We need the part that ties a welding tool's side grip to its barrel collar. The grip's M10 stud runs through a threaded steel block and presses a pad on the collar; your part takes the reaction round the far side. With the stud eased one turn, it must swing freely round the collar.

From the barrel's axis:
- Collar seat: 64 diameter. It lies between a bead of 66 and a ring of 70, which stand 13.7 apart.
- Block: from 41 to 53 out, with flanks 18 apart at its outer face and 30.2 at its inner face. It is fixed to your part.
- Pad: 24 wide, out to 39, between collar and block.

The stud pushes with 1.5 kN, and a hand can load the grip's end, 184 out, with another 100 N. The collar gets warm and the tool works on dusty sites. Yearly need: 3,000.

This part is a tension strap, so I make it from strip: stainless 304, 2 mm thick and 13 wide, cut and bent. The width leaves 0.7 mm of play between bead and ring, enough to swing without wandering.

It wraps 235° of the collar at 64.6 mm inside diameter, a clearance of 0.6. From there both legs run off as straight tangents to the block, each leaning 27° inward. They need no second bend, which would straighten under load. The lean also matches the block's flanks to within 0.1 mm, which the weld bridges: the stud pushes the block outward, into the narrowing gap, so the weld isn't alone in holding it.

The clearance is that wide because bending and welding hold the inside diameter only to about ±0.3. With a clearance of 0.1, a ring could come out at 63.8, which is 0.2 under the collar, and bind even before warmth and dust take their share. With 0.6, the tightest ring still clears the collar by 0.3, and the stud draws the strap snug.

Each leg carries 1,500 / (2 cos 27°) = 840 N, which is 32 MPa on 26 mm². The hand's 100 N also bends the legs at the block; a load test must prove that. The legs pass about 4 mm clear of the pad on each side.

CAD program (CadQuery, mm):

```python
"""Handle ring."""

import math
import cadquery as cq

BAND_SEAT_D = 64
BAND_W = 13
BAND_T = 2
BAND_PLAY = 0.6
NUT_START = 41
NUT_T = 12
NUT_END_L = 18


def polar(radius, angle, about=(0, 0)):
    return about[0] + radius * math.cos(math.radians(angle)), about[1] + radius * math.sin(math.radians(angle))


def heading(a, b):
    return math.degrees(math.atan2(b[1] - a[1], b[0] - a[0]))


def band_leg():
    """The band's radius, the angle at which its upper leg leaves the collar, and the end of that leg on the nut."""
    r, end = (BAND_SEAT_D + BAND_PLAY) / 2, (-NUT_START - NUT_T, NUT_END_L / 2)
    return r, heading((0, 0), end) - math.degrees(math.acos(r / math.hypot(*end))), end


def below(point):
    return point[0], -point[1]


r, angle, end = band_leg()
inner_root = polar(r, angle)
outer_root = polar(r + BAND_T, angle)
tip = polar(BAND_T, angle, end)

result = (
    cq.Workplane("XY")
    .moveTo(*end)
    .lineTo(*inner_root)
    .threePointArc((r, 0), below(inner_root))
    .lineTo(*below(end))
    .lineTo(*below(tip))
    .lineTo(*below(outer_root))
    .threePointArc((r + BAND_T, 0), outer_root)
    .lineTo(*tip)
    .close()
    .extrude(BAND_W)
)
```
